- The turning part of a small robot arm: it sits on the waist bearing's hub and carries the two servos that move the arm. Datum: its underside z = 0 on the waist axis, rear = +x, far side = +y.
- Hub below: three 2 mm screws at radius 15 mm and 60°, 180° and 300°.
- The waist servo's horn turns it: 7.2 mm hub, one arm 18 mm long tapering from 5.4 to 3.4 mm, top at z = 2. The horn must carry no weight.
- Two SG90 servos face each other on a common axis along y at z = 29, cases hanging down. Their ears sit against faces at y = ±22.5. Arm links fill the space out to y = ±14.
- A levelling rod pivots on an M3 screw at x = 37.1, z = 41.1, against a face at y = 14.1. It pulls up to 2.5 N.
- Tilt 0.12 N·m; servo stall 0.15 N·m.
- 50 a year, indoors.

The two servo faces, the rod's pivot and the waist axis must keep their places to one another, so I print them as one piece in PLA, standing on the disc. Only the servo windows need supports.

The disc is 71 mm across and 4 mm thick. Its horn pocket is 2.6 mm deep, which leaves 0.6 mm over the horn, so the horn drives and the hub carries. A 4.6 mm hole gives room for the horn's screw.

Two cheeks, 4 mm thick and 37 mm apart, leave the links free between them. Each has a window of 12.7 x 23.3 mm, and the servo goes in from outside onto 1.6 mm pilot holes. A window that size weakens a thin cheek, so a rib 4 mm deep runs up each side of it.

The rod's bracket grows rearwards out of the far cheek and is 8.4 mm thick, which gives the M3 screw plenty of thread in its 2.5 mm hole.

The model, in CadQuery:

```python
"""Turret."""

import math
import cadquery as cq

CORNERS = [(-1, -1), (1, -1), (1, 1), (-1, 1)]  # front near, rear near, rear far, front far
SIDES = (-1, 1)
PLAY = 0.3  # between printed pieces that run on each other
PUSH = 0.2  # between printed pieces that are pushed together
M2_FREE = 2.3
PILOT_SMALL = 1.6
PILOT_M3 = 2.5  # for thread-forming screws M3
LAYER = 0.2
SERVO_L = 22.8
SERVO_W = 12.2
SERVO_AXIS = 6.1
SERVO_HOLE_PITCH = 27.8
HORN_HUB_D = 7.2
HORN_REACH = 18
HORN_ROOT_W = 5.4
HORN_TIP_W = 3.4
SERVO_MID = SERVO_AXIS - SERVO_L / 2
SERVO_HOLES = [SERVO_MID + i * SERVO_HOLE_PITCH / 2 for i in SIDES]
SERVO_WINDOW = (SERVO_L + 0.5, SERVO_W + 0.5)
HORN_FLOOR = 2  # from the horn's top to the disc's upper face
TURRET_SCREW_CIRCLE, TURRET_SCREW_ANGLE = 15, 60
HORN_FLOAT, HORN_SCREW_ROOM = 0.6, 4.6  # over the waist's horn, which drives the turret and carries nothing
DISC_R, DISC_T = 35.5, 4
CHEEK_HALF, CHEEK_H, CHEEK_CHAMFER, CHEEK_Y, CHEEK_T = 21.5, 39, 7.5, 18.5, 4
RIB_ROOT, RIB_OUT, RIB_EDGE = 14, 4, 1
SHOULDER_H = 25
BRACKET_R, BRACKET_FOOT, BRACKET_KNEE = 4.5, (11, 19), 10
LEVEL = 39
LEVEL_ANGLE = 18
ARM_HALF = 6.6
ROD_T = 3.6
TRIANGLE_T = 3
TRIANGLE_Y = ARM_HALF + PLAY + TRIANGLE_T  # far face of the arm link beside the levelling rod
ROD_Y = TRIANGLE_Y + PLAY  # near face of the levelling rod
BRACKET_Y = ROD_Y + ROD_T + PLAY


def polar(r, angle, start=(0, 0)):
    return (start[0] + r * math.cos(math.radians(angle)), start[1] + r * math.sin(math.radians(angle)))


TURRET_SCREWS = [polar(TURRET_SCREW_CIRCLE, TURRET_SCREW_ANGLE + 120 * k) for k in range(3)]


def horn(height, play=0):
    """The hub and the tapered arm of a servo horn."""
    root, end = HORN_ROOT_W / 2 + play, HORN_TIP_W / 2 + play
    tip = (HORN_REACH - HORN_TIP_W / 2, 0)
    side = math.degrees(math.acos((root - end) / tip[0]))
    arm = (
        cq.Workplane("XY")
        .moveTo(*polar(root, -side))
        .lineTo(*polar(end, -side, tip))
        .threePointArc(polar(end, 0, tip), polar(end, side, tip))
        .lineTo(*polar(root, side))
        .close()
        .extrude(height)
    )
    return cq.Workplane("XY").circle(HORN_HUB_D / 2 + play).extrude(height).union(arm)


top, axis, seat = DISC_T + CHEEK_H, DISC_T + SHOULDER_H, DISC_T - HORN_FLOOR + HORN_FLOAT
pin = polar(LEVEL, LEVEL_ANGLE, (0, axis))
cheek = [(i * x, z) for i in SIDES for x, z in [(CHEEK_HALF, DISC_T), (CHEEK_HALF, top - CHEEK_CHAMFER), (CHEEK_HALF - CHEEK_CHAMFER, top)][::i]]
face, flank = CHEEK_Y + CHEEK_T, SERVO_WINDOW[1] / 2

turret = cq.Workplane("XY").circle(DISC_R).extrude(DISC_T)
turret = turret.cut(horn(seat, PUSH / 2))  # the SG90 horn centres and drives it
for layers, length in ((1, HORN_HUB_D + PUSH), (2, HORN_SCREW_ROOM + 0.1)):  # two steps let the seat's roof be bridged round the hole
    turret = turret.cut(
        cq.Workplane("XY").box(HORN_SCREW_ROOM + 0.1, length, seat + layers * LAYER, centered=(True, True, False))
    )
turret = turret.cut(cq.Workplane("XY").circle(HORN_SCREW_ROOM / 2).extrude(DISC_T))
turret = turret.cut(cq.Workplane("XY").pushPoints(TURRET_SCREWS).circle(M2_FREE / 2).extrude(DISC_T))

for offset in (CHEEK_Y, -face):
    turret = turret.union(cq.Workplane("XZ").workplane(offset=offset).polyline(cheek).close().extrude(CHEEK_T))

for i, j in CORNERS:
    rib = [
        (i * flank, j * face),
        (i * RIB_ROOT, j * face),
        (i * (flank + RIB_EDGE), j * (face + RIB_OUT)),
        (i * flank, j * (face + RIB_OUT)),
    ]
    turret = turret.union(cq.Workplane("XY").workplane(offset=DISC_T).polyline(rib).close().extrude(CHEEK_H))

bracket = (  # holds the levelling rod
    cq.Workplane("XZ")
    .workplane(offset=-face)
    .moveTo(BRACKET_FOOT[0], DISC_T)
    .lineTo(BRACKET_FOOT[1], DISC_T)
    .lineTo(BRACKET_FOOT[1], DISC_T + BRACKET_KNEE)
    .lineTo(*polar(BRACKET_R, -42, pin))
    .threePointArc(polar(BRACKET_R, 41.5, pin), polar(BRACKET_R, 125, pin))
    .lineTo(BRACKET_FOOT[0], axis)
    .close()
    .extrude(face - BRACKET_Y)
)
turret = turret.union(bracket)

openings = (  # SG90 windows and ear screws
    cq.Workplane("XZ")
    .pushPoints([(0, axis + SERVO_MID)])
    .rect(*SERVO_WINDOW[::-1])
    .extrude(face, both=True)
)
screws = (
    cq.Workplane("XZ")
    .pushPoints([(0, axis + x) for x in SERVO_HOLES])
    .circle(PILOT_SMALL / 2)
    .extrude(face, both=True)
)
pivot = cq.Workplane("XZ").pushPoints([pin]).circle(PILOT_M3 / 2).extrude(face, both=True)

result = turret.cut(openings).cut(screws).cut(pivot)
```
